This removable panel closes the back of a dispensing machine's cabinet and gives access for service. Positions are (x, z), from the cabinet's left edge and the floor.
- The frame's outside runs from x 0 to 1400 and z 130 to 830, in 50.8 mm tube. A partition at x 1020 parts the electrics (left) from a bay with solvent vapour.
- M5 threads in the frame: x 90, 395, 700, 1005 and 1310, at z 162 and 798. The frame is welded, so allow for error.
- A 120 mm fan sits inside at (330, 660), with M4 screws on a 105 mm square.
- Fittings with M20 necks: (110, 260), (1120, 260), (898, 317) and (1170, 432).
- The mains cord enters at (110, 260), so the panel must be earthed: a wire runs to an M4 weld stud, a part of its own, on the panel's inner face at (180, 300).
- Each bay needs its own air openings, too narrow for a finger.
- 120 a year.

Only a fan and a few fittings hang on it, so a flat 1.21 mm DC01 sheet is enough, laser cut with every opening in one pass and powder coated. The earth stud is welded on and capped before the coat, so that its thread and collar stay bare for the wire's lug; the model shows the sheet without it.

It measures 1360 × 660 mm with 5 mm corners. That laps the tubes by 30.8 mm and stays 20 mm inside the frame's edge.

The ten screw holes are 6.6 mm for M5, which gives 0.8 mm of adjustment all round for the welded frame. Necks pass through 20.4 mm holes.

Air passes through groups of nine slots, 90 × 6 mm. A 6 mm slot keeps a finger out. One group lies over the fan and one low in the electrics bay at (700, 280), so air crosses that bay. Two more, low and high at x 1280, let the vapour bay breathe by itself.

The model, in CadQuery:

```python
"""Rear panel. x runs to the right and y upward."""

import cadquery as cq

SKIN = 1.21
WIDTH = 1400
HEIGHT = 700
BASE_Z = 130
TOP_Z = BASE_Z + HEIGHT
REAR_IN, REAR_SCREW_IN = 20, 32
REAR_SCREW_X = [90 + 305 * k for k in range(5)]
FAN_AT, FAN_PITCH, VENT_AT, GLAND_AT, AIR_AT = (330, 660), 105, (700, 280), (110, 260), (1120, 260)  # (x, z) on the rear panel
WET_VENT_AT, EXHAUST_AT = [(1280, 240), (1280, 720)], [(898, 317), (1170, 432)]  # the vacuum pump and the solvent pot blow off to the shop's extraction
CLEARANCE = {3: 3.4, 4: 4.5, 5: 5.5, 6: 6.6, 8: 9}  # ISO 273, medium


def grid(wide, high=None, about=(0, 0)):
    return [(about[0] + i * wide / 2, about[1] + j * (high or wide) / 2) for i, j in ((-1, -1), (1, -1), (1, 1), (-1, 1))]


panel = (
    cq.Workplane("XY")
    .moveTo(WIDTH / 2, BASE_Z + HEIGHT / 2)
    .rect(WIDTH - 2 * REAR_IN, HEIGHT - 2 * REAR_IN)
    .extrude(SKIN)
    .edges("|Z")
    .fillet(5)
    .faces(">Z")
    .workplane(origin=(0, 0, 0))
    .pushPoints([(x, z) for x in REAR_SCREW_X for z in (BASE_Z + REAR_SCREW_IN, TOP_Z - REAR_SCREW_IN)])
    .hole(CLEARANCE[6])
    .pushPoints(grid(FAN_PITCH, about=FAN_AT))
    .hole(CLEARANCE[4])
    .pushPoints([GLAND_AT, AIR_AT, *EXHAUST_AT])
    .hole(20.4)
    .pushPoints([(x, z + 11 * k) for x, z in (FAN_AT, VENT_AT, *WET_VENT_AT) for k in range(-4, 5)])
    .slot2D(90, 6)
    .cutThruAll()
)

result = panel
```
